A waterjet head hangs on a 14 mm vertical tube, and an actuator tilts it 9° each way about a horizontal axis that crosses the tube's axis. Design the rear half of the grip between them; a front half is drawn onto it by four M6 screws. From the crossing point, the actuator's output face is 40 mm behind: 50 mm across, with four M4 holes on a 40 mm circle. A valve body must rest on the grip 40 mm above. Below, spanners come from the front to a 30 mm hexagon at 27 to 37 mm down and to flats further down. A fixed arm stands 48 mm to the right. The actuator's peak torque is 18 N·m. The yearly need is 60.

The head's height must come back the same after every service, so the top face, 40 mm above the axis, is the valve's seat, and the tube only has to be gripped. I mill the part from 6061-T6 to keep the tilting mass low.

The half bore stops 0.5 mm short of the tube's axis, so the two halves close on the tube before they meet. At the back a recess 50 mm across and 2 mm deep centres the part on the actuator. The four M4 screws go in from the split face, in deep counterbores that leave a 12 mm grip, and the front half then covers them.

A bay is cut from the underside to 22 mm below the axis and 28 mm behind the tube's centre, so a spanner can swing on the hexagon. That still leaves 62 mm of grip. The right side ends at 34 mm, which clears the fixed arm by over 6 mm at full tilt.

The part in build123d (millimetres):

```python
"""Head clamp. The tilt axis crosses the tube's axis at (0, -310, 1065); x points to the right, y to the rear and z up."""

import math
from build123d import *

X, Y, Z = Vector(1, 0, 0), Vector(0, 1, 0), Vector(0, 0, 1)
SIDES = (1, -1)  # right, left
PITCH = {3: 0.5, 4: 0.7, 5: 0.8, 6: 1, 8: 1.25, 10: 1.5, 12: 1.75, 16: 2, 20: 2.5}
CLEAR = {3: 3.4, 4: 4.5, 5: 5.5, 6: 6.6, 8: 9, 10: 11, 12: 13.5}
COUNTERBORE = {4: 8, 5: 10, 6: 11, 8: 15}
JET_Y = -310
WRIST_Z = 1065
OUTPUT_D = 50
OUTPUT_CIRCLE = 40
OUTPUT_RECESS = 2
CLAMP_X0, CLAMP_X1, CLAMP_Y0, CLAMP_Y1, CLAMP_Z0, CLAMP_Z1 = -64, 34, -360, -268, 1015, 1105  # the valve body stands on it, which sets the tip's height
CLAMP_GAP = 1
CLAMP_FIXING_GRIP = 12
SPANNER_X, SPANNER_Y, SPANNER_Z = -40, JET_Y + 28, 1043  # a bay, open to the front, for the spanners on gland nut and head body
CLAMP_SCREWS = [(x, z) for x in (-15, 15) for z in (WRIST_Z, 1089)]
STEM_D = 14


def boss(d, length, spots, along, mode=Mode.ADD):
    with Locations(*[Plane(spot, z_dir=along) for spot in spots]):
        Cylinder(d / 2, length, align=(Align.CENTER, Align.CENTER, Align.MIN), mode=mode)


def drill(d, depth, spots, along):
    boss(d, depth, spots, along, Mode.SUBTRACT)


def tap(m, depth, spots, along):
    """A blind thread, with its core hole three pitches deeper."""
    drill(m, depth, spots, along)
    drill(round(m - PITCH[m], 1), depth + 3 * PITCH[m], spots, along)


def counterbore(m, depth, sink, spots, along):
    drill(CLEAR[m], depth, spots, along)
    drill(COUNTERBORE[m], sink, spots, along)


def outline(points):
    """A polygon of (u, v) or (u, v, corner radius)."""
    area = sum(a[0] * b[1] - b[0] * a[1] for a, b in zip(points, [*points[1:], points[0]]))
    with BuildSketch() as sketch:
        Polygon(*[p[:2] for p in (points if area > 0 else points[::-1])], align=None)
        for radius in sorted({p[2] for p in points if len(p) > 2 and p[2]}):
            corners = [Vector(p[:2]) for p in points if len(p) > 2 and p[2] == radius]
            fillet([v for v in sketch.vertices() if any((Vector(v) - c).length < 1e-4 for c in corners)], radius)
    return sketch.sketch


def prism(section, along, start, end, mode=Mode.ADD):
    """Extrudes a sketch or a polygon: (y, z) along X, (x, z) along Y, (x, y) along Z."""
    plane = Plane.YZ if along == X else Plane.XZ if along == Y else Plane.XY
    section = outline(section) if isinstance(section, list) else section
    extrude(Pos(along * start) * (plane * section), end - start, dir=along, mode=mode)


def square(side):
    return [(a * side / 2, b * side / 2) for a in SIDES for b in SIDES]


def four_on(circle):
    return square(circle / math.sqrt(2))


def clamp_half(y0, y1):
    """One half of the split housing that grips the inlet tube."""
    prism([(CLAMP_X0, CLAMP_Z0, 25), (CLAMP_X1, CLAMP_Z0, 10), (CLAMP_X1, CLAMP_Z1, 10), (CLAMP_X0, CLAMP_Z1, 40)], Y, y0, y1)
    drill(STEM_D, CLAMP_Z1 - CLAMP_Z0, [(0, JET_Y, CLAMP_Z0)], Z)


def spanner_bay():
    prism([(SPANNER_X, CLAMP_Z0), (CLAMP_X1, CLAMP_Z0), (CLAMP_X1, SPANNER_Z), (SPANNER_X, SPANNER_Z, 8)], Y, CLAMP_Y0, SPANNER_Y, Mode.SUBTRACT)


split = JET_Y + CLAMP_GAP / 2
length = CLAMP_Y1 - split
with BuildPart() as part:
    clamp_half(split, CLAMP_Y1)
    spanner_bay()
    drill(OUTPUT_D, OUTPUT_RECESS, [(0, CLAMP_Y1, WRIST_Z)], -Y)
    counterbore(4, length, length - OUTPUT_RECESS - CLAMP_FIXING_GRIP, [(x, split, WRIST_Z + z) for x, z in four_on(OUTPUT_CIRCLE)], Y)
    tap(6, 18, [(x, split, z) for x, z in CLAMP_SCREWS], Y)

result = part.part
```
